Water reaches a fire nozzle swirling from a bend. Four of these parts, at 90° round a central stem, straighten it. They also hold the stem, which carries a baffle at the mouth. Datum: the step inside the barrel's inlet on which the hose washer lies, 27 mm in from the barrel's end, on its axis.

- Barrel, aluminium 6061-T6: from the datum, 69 mm bore for the first 10 mm, then 65 mm. The shoulder has a 0.5 mm chamfer. A hose washer with a 65 mm bore closes the inlet.
- Stem, stainless: pointed, 14 mm across from 9 mm on, and 209 mm long up to the baffle, with a 14 mm threaded stud beyond.
- 40 L/s at 0.8 MPa; the flow should be blocked as little as possible.
- The baffle pulls the stem downstream with at most 2 kN, shared by four.
- Fresh or dirty water.
- 480 a year.

Thin plates along the flow straighten it and block little. At 2 mm thick, four of them and the stem fill about 11% of the 65 mm bore. They are laser-cut from stainless 304 and welded to the stem.

Each is 110 mm long. The outer edge runs at a radius of 32.35 mm, so the set slides into the bore. Over the first 10 mm a toe steps out to 34.3 mm. It sits in the wider inlet, trapped between shoulder and washer, so the stem needs no other fixing.

The toe bears on 1.3 × 2 = 2.6 mm² beyond the chamfer. At 500 N each that is about 190 MPa, an upper limit, against some 276 MPa of yield in the barrel but only about 205 MPa in the vane itself. It holds, with about 7% to spare.

The inner front corner is cut at 45°, because the stem reaches its full diameter only behind it.

The part in CadQuery (millimetres):

```python
"""Vane. x is the radius from the barrel's axis, and y runs downstream from the datum; the middle of the plate's thickness, z = 1, lies on the axis."""

import cadquery as cq

BORE = 65
VANE_T = 2
VANE_LENGTH = 110
VANE_TOE = 10
STEM_D = 14

# four of them take the elbow's swirl out of the stream; their toes hold the stem against the barrel's shoulder
root, tip, toe = STEM_D / 2, BORE / 2 - 0.15, 34.3
result = (
    cq.Workplane("XY")
    .polyline([
        (root, VANE_TOE),
        (root + VANE_TOE, 0),
        (toe, 0),
        (toe, VANE_TOE),
        (tip, VANE_TOE),
        (tip, VANE_LENGTH),
        (root, VANE_LENGTH),
    ])
    .close()
    .extrude(VANE_T)
)
```
